- The fixed pivot on one side of a welding robot's wrist. The hand swings on it, and a drive shaft runs through it.
- Datum: the outer face of the fork's cheek; inward is negative, in mm.
- Cheek: 9.5 thick, bore 40, four M3 threads on a 50 circle.
- Hand: its ball bearing 25 × 37 × 7 lies from −15.5 to −22.5, and its lip seal, for a 28 shaft, from −11 to −15.
- Drive shaft: 8 mm, carried in two ball bearings 8 × 16 × 5. The inner one butts on a shaft collar that ends at −18. The outer one must end at +5, where the pulley's spacer begins.
- A seal of 8 × 14 × 4 must keep the hand's grease from the belt.
- Radial load from the hand about 1,100 N at the roll drive's peak.
- 400 a year.

The journal has to put three bearings and two seals on one axis within 27.5 mm, so I turn it from C45 and leave the steel bare.

Outside, it steps down from the cheek inward: a 60 mm flange for the screws, a pilot of 39.96 mm, a 28 mm track for the hand's seal, and a 24.97 mm pin for its bearing. The step between the last two is the bearing's shoulder. With 1,100 N at 10 mm from the pilot, the 28 mm section sees about 5 MPa, so the diameters follow the bearings and not the load.

Inside, each end has a 16.03 mm seat for a shaft bearing. The outer bearing lies in the flange, which is just as thick, 5 mm. Between the two, a 14 mm seat takes the small seal, and the bore narrows to 12 mm to give the seal and the inner bearing a stop.

The seats leave 0.03 mm for retaining compound, because these bearings are pressed on their other rings.

CAD program (FreeCAD, mm):

```python
"""Bend journal."""

import math
import FreeCAD as App
import Part
from FreeCAD import Vector

LEAD = 0.5  # lead-in chamfer
PLAY = 0.04
BOND = 0.03
CLEAR = {3: 3.4, 4: 4.5, 5: 5.5, 6: 6.6, 8: 9, 10: 11, 12: 13.5, 16: 18, 20: 22}
JOURNAL_SEAL, CROSS_SEAL = (28, 37, 4), (8, 14, 4)  # they close the gearbox of axis 6
BEARINGS = {"688": (8, 16, 5, 10.6), "6805": (25, 37, 7, 28.8), "6812": (60, 78, 10, 65.6), "6200": (10, 30, 9, 16.4), "8016": (80, 120, 16, 98)}
CARRIER_NEAR = 42
BEND_HALF_W = 31
JOURNAL_PILOT, JOURNAL_PCD, JOURNAL_D = 40, 50, 60


def polar(r, angle):
    return r * math.cos(math.radians(angle)), r * math.sin(math.radians(angle))


def ring(pcd, count, start=0):
    return [polar(pcd / 2, start + 360 * k / count) for k in range(count)]


def turned(profile):
    """The profile (radius, height), revolved about the Z axis."""
    points = [Vector(r, 0, z) for r, z in profile]
    face = Part.Face(Part.makePolygon(points + points[:1]))
    return face.revolve(Vector(0, 0, 0), Vector(0, 0, 1), 360)


def steps(*points):
    """A lathe profile from corners (diameter, height); a third number breaks that corner."""
    profile = []
    for k, (d, z, *size) in enumerate(points):
        if not size:
            profile.append((d / 2, z))
            continue
        for other in (points[k - 1], points[(k + 1) % len(points)]):
            f = size[0] / math.hypot((other[0] - d) / 2, other[1] - z)
            profile.append((d / 2 + f * (other[0] - d) / 2, z + f * (other[1] - z)))
    return profile


JOURNAL_THREADS = ring(JOURNAL_PCD, 4, 45)
JOURNAL_BEARING_Y = BEND_HALF_W - JOURNAL_SEAL[2] - 0.5 - BEARINGS["6805"][2]

JOURNAL_T, JOURNAL_SEAT, JOURNAL_PIN = 5, BEARINGS["688"][1] + BOND, BEARINGS["6805"][0] - BOND
JOURNAL_END, CROSS_SEAL_Z = JOURNAL_BEARING_Y - CARRIER_NEAR, -CROSS_SEAL[2] - 0.5
JOURNAL_SHOULDER = JOURNAL_END + BEARINGS["6805"][2]
JOURNAL_BORE = 12  # between the seal and the inner bearing
BEND_JOURNAL = steps((JOURNAL_SEAT, JOURNAL_END, LEAD), (JOURNAL_PIN, JOURNAL_END, LEAD), (JOURNAL_PIN, JOURNAL_SHOULDER), (JOURNAL_SEAL[0], JOURNAL_SHOULDER, LEAD), (JOURNAL_SEAL[0], -9),
                     (JOURNAL_PILOT - PLAY, -9, LEAD), (JOURNAL_PILOT - PLAY, 0), (JOURNAL_D, 0), (JOURNAL_D, JOURNAL_T, LEAD), (JOURNAL_SEAT, JOURNAL_T, LEAD), (JOURNAL_SEAT, 0),
                     (CROSS_SEAL[1], 0, 0.3), (CROSS_SEAL[1], CROSS_SEAL_Z), (JOURNAL_BORE, CROSS_SEAL_Z), (JOURNAL_BORE, -13), (JOURNAL_SEAT, -13))

# screw holes
holes = [Part.makeCylinder(CLEAR[3] / 2, JOURNAL_T + 1, Vector(x, y, -0.5)) for x, y in JOURNAL_THREADS]

result = turned(BEND_JOURNAL).cut(holes)
Part.show(result)
```
